The right half of a toy's drive housing holds the motor and the shafts' right ends; a left half meets it at the middle plane. Positions are rearward/up from the wheel axle, in mm. Two 2 mm gear pins, at 8/6 and 8/16, end 11 out from the middle plane. A 2.5 mm crank shaft is at -4/10, its crank 12 out. On the crank's pin a slider's yoke moves fore and aft, 16.3 to 18.5 out, between -18.5 and 7.5 rearward and from 3.5 to 16.5 up. The motor, at 8/26, is 20 across with flats 15 apart, and lies 10.5 to 35.5 out; a 10 mm boss and two terminals stand behind it. Wheels of 15.7 mm turn 6 to 8.5 out on the upper pin, 2.5 to 5 on the lower, and across the middle on the 3 mm axle. The road wheel, 34 out, brings 24 N. Tapping screws, 2.3 x 18, come from the left at -10.2/-4.6, 16.5/-4.6 and -9.2/24.5; chassis bosses for 2.3 mm screws stand on the middle plane at -18.6/6.6 and 23.8/6.6. Yearly: 100,000.

Every shaft position has to sit in one piece, so the half is an ABS moulding that opens toward the middle: a tray 11.8 mm deep with a 1.6 mm rim. All gears are laid in from that side.

A 6 mm sleeve carries the axle's bearing out to 16.8 mm. The wheel then overhangs by 17.2 mm, where the bare wall would leave 22.2. The bore is 3.15 mm at its outer end and opens inward as draft.

The motor's pocket needs draft too, which would let the can sit off centre. Three narrow ribs without draft centre it, to keep the pinion in mesh. The back wall has openings for boss and terminals.

Spacers set the gears' places along pins and axle; two are cut to half shells where a neighbouring wheel passes. The axle's wheel reaches 7.85 mm down but the tray's floor is at 6.8, so a window lets it through. Spigots of 3.7 mm around the screw pilots locate the left half.

The model, in build123d:

```python
"""Gearbox right. x = 0 is the middle plane and this half lies toward -x; y runs rearward and z up, with the wheel axle at y = 66, z = 14."""

import math
from build123d import *

SUB = Mode.SUBTRACT
SIDES = (1, -1)
DRAFT = 0.6
LEAD = 0.5  # lead-in of pins and their holes
PILOT = 1.8
CLEAR = 2.6
MODULE = 0.5
PINION_Z = 10
WHEEL_Z = 30
CRANK_MODULE, TAKE_OFF_Z, CRANK_Z = 0.6, 12, 24
STAGE = MODULE * (PINION_Z + WHEEL_Z) / 2
CRANK_STAGE = CRANK_MODULE * (TAKE_OFF_Z + CRANK_Z) / 2
TYRE_D = 28
AXLE = (66, TYRE_D / 2)
SECOND = (AXLE[0] + 8, AXLE[1] + 6)
FIRST = (SECOND[0], SECOND[1] + STAGE)
MOTOR = (FIRST[0], FIRST[1] + STAGE)
CRANK = (AXLE[0] - 4, AXLE[1] + math.sqrt(CRANK_STAGE**2 - 4**2))
RUNS = 0.15
AXLE_D = 3
CRANK_D = 2.5
MOTOR_X, GEAR_X, GEAR_STEP = -10.5, -8.5, 3.5
CASE_IN, CASE_OUT = 10, 11.8
CASE = [(52, 5.6), (86.3, 5.6), (86.3, 50), (62, 50), (52, 39)]
CASE_SCREWS, CASE_BOSS = [(55.8, 9.4), (82.5, 9.4), (56.8, 38.5)], 5.8
CASE_EARS, EAR_Z, EAR_T = (47.4, 89.8), 20.6, 2.4
PIN_L, PIN_SEAT = 22, 2.05
SLEEVE_X = 16.8  # end of the axle's bearings


def oblong(x0, x1, y0, y1):
    return [(x0, y0), (x1, y0), (x1, y1), (x0, y1)]


def grown(points, by):
    """A polygon with every side moved outward."""
    turn = math.copysign(1, sum(a[0] * b[1] - a[1] * b[0] for a, b in zip(points, [*points[1:], points[0]])))
    ways = [Vector(b[1] - a[1], a[0] - b[0]).normalized() * turn for a, b in zip(points, [*points[1:], points[0]])]
    return [tuple(Vector(*p) + (m + n) * (by / (1 + m.dot(n))))[:2] for p, m, n in zip(points, [ways[-1], *ways], ways)]


def skin(rings, ruled=True):
    return Solid.make_loft([Wire.make_polygon(ring) for ring in rings], ruled)


def prism(points, start, end, draft=0.0, plane=Plane.XY):
    """A polygon at its size at start, which opens by the draft toward end."""
    far = grown(points, abs(end - start) * math.tan(math.radians(draft)))
    return skin([[plane.from_local_coords((*p, h)) for p in ring] for ring, h in ((points, start), (far, end))])


def rod(at, d, start, end, draft=0.0, plane=Plane.XY):
    """A boss or core pin of diameter d at start, which opens by the draft toward end."""
    base, length = Plane(plane.from_local_coords((*at, start)), z_dir=plane.z_dir * (end - start)), abs(end - start)
    return Solid.make_cone(d / 2, d / 2 + length * math.tan(math.radians(draft)), length, base) if draft else Solid.make_cylinder(d / 2, length, base)


def pilot(at, mouth, end, plane=Plane.XY):
    """The cored hole for a tapping screw."""
    return rod(at, PILOT, mouth, end, -0.5, plane)


def turned(profile, plane=Plane.XY):
    """A body of revolution about the plane's normal, from (radius, height) corners."""
    return Solid.revolve(Face(Wire.make_polygon([plane.from_local_coords((r, 0, h)) for r, h in profile])), 360, Axis(plane.origin, plane.z_dir))


def peg(at, d, root, tip, lead=LEAD, draft=0.0, plane=Plane.XY):
    """A pin with a lead-in at its tip; with a negative lead, a hole with one at its mouth."""
    r, back = d / 2 + abs(tip - root) * math.tan(math.radians(draft)), math.copysign(lead, root - tip)
    return turned([(0, root), (d / 2, root), (r, tip + back), (r - lead, tip), (0, tip)], Plane(plane.from_local_coords((*at, 0)), plane.x_dir, plane.z_dir))


def motor_can(start, end, play=0.0, draft=0.0):
    """The section of a 130 motor, along x."""
    return rod(MOTOR, 20 + 2 * play, start, end, draft, Plane.YZ) & prism(oblong(MOTOR[0] - 15, MOTOR[0] + 15, MOTOR[1] - 7.5 - play, MOTOR[1] + 7.5 + play), start, end, draft, Plane.YZ)


def gear_window(side):
    return prism(oblong(AXLE[0] - 5.5, AXLE[0] + 5.5, CASE[0][1] - 1.6, CASE[0][1] + 2.4), side * 3, -side, DRAFT, Plane.YZ)


def case_half(side):
    """A tray from the gearbox's middle to one side, with screw bosses and mounting ears."""
    tray = prism(CASE, 0, side * CASE_OUT, -DRAFT, Plane.YZ) - prism(grown(CASE, -1.6), 0, side * CASE_IN, -DRAFT, Plane.YZ)
    tray -= gear_window(side)
    tray += rod(AXLE, 6, side * SLEEVE_X, side * (CASE_OUT - 0.5), DRAFT, Plane.YZ)
    for y, wall in zip(CASE_EARS, (CASE[0][0] + 1, CASE[1][0] - 1)):
        tray += prism(oblong(y + math.copysign(2.6, y - wall), wall, EAR_Z, EAR_Z + EAR_T), 0, side * 4, -DRAFT, Plane.YZ)
        tray -= rod((0, y), CLEAR, EAR_Z - 1, EAR_Z + 3)
    return tray.fuse(*(rod(at, CASE_BOSS, 0, side * (CASE_IN + 0.5), DRAFT, Plane.YZ) for at in CASE_SCREWS))


def shaft_bores(side):
    """Both are greased. The axle's bears at the sleeve's outer end and opens inward."""
    return [rod(AXLE, AXLE_D + RUNS, side * SLEEVE_X, 0, 0.5, Plane.YZ), peg(CRANK, CRANK_D + RUNS, side * CASE_OUT, side * CASE_IN, -0.3, plane=Plane.YZ)]


back = MOTOR_X - 25.1
with BuildPart() as case:
    add(case_half(-1))
    # motor pocket; three undrafted ribs with a lead-in, one under the can and two on its shoulders, keep the pinion in mesh
    add(motor_can(back - 1.6, -CASE_IN - 0.5, 1.5, DRAFT))
    rib = prism(oblong(MOTOR[0] - 0.15, MOTOR[0] + 0.15, MOTOR[1] + 6, MOTOR[1] + 11), -CASE_IN - 0.3, back - 1, 0.5, Plane.YZ)
    ribs = [rib.rotate(Axis((0, *MOTOR), (1, 0, 0)), angle) for angle in (-55, 55, 180)]
    add(motor_can(back, -CASE_IN + 0.1, 0.1, DRAFT).cut(*ribs), mode=SUB)
    add([motor_can(back, -CASE_IN, 0.01), motor_can(-CASE_IN - 1.5, -CASE_IN - 0.3, 0.01, 15)], mode=SUB)
    add(rod(MOTOR, 10.15, back - 2, back + 1, DRAFT, Plane.YZ), mode=SUB)
    add([prism(oblong(MOTOR[0] + s * 6.3, MOTOR[0] + s * 8.7, MOTOR[1] - 1.5, MOTOR[1] + 1.5), back - 2, back + 1, DRAFT, Plane.YZ) for s in SIDES], mode=SUB)
    # spacers, cut to half shells where the wheel before passes
    add(rod(FIRST, 4.6, GEAR_X - 0.2, -CASE_IN - 0.5, DRAFT, Plane.YZ))
    for k, (at, before, d) in enumerate(((SECOND, FIRST, 4.6), (AXLE, SECOND, 5.8))):
        x = GEAR_X + k * GEAR_STEP
        add(rod(at, d, x + GEAR_STEP - 0.2, -CASE_IN - 0.5, DRAFT, Plane.YZ) - rod(before, 2 * STAGE - 0.3, x - 0.5, 0, DRAFT, Plane.YZ))
    add([rod(at, PIN_SEAT, -PIN_L / 2 - 0.05, 0, 0.5, Plane.YZ) for at in (FIRST, SECOND)], mode=SUB)
    add(shaft_bores(-1), mode=SUB)
    add([rod(at, 3.7, 0, 1.5, -DRAFT, Plane.YZ) for at in CASE_SCREWS])
    add([pilot(at, 1.5, -CASE_IN, Plane.YZ) for at in CASE_SCREWS], mode=SUB)

result = case.part
```
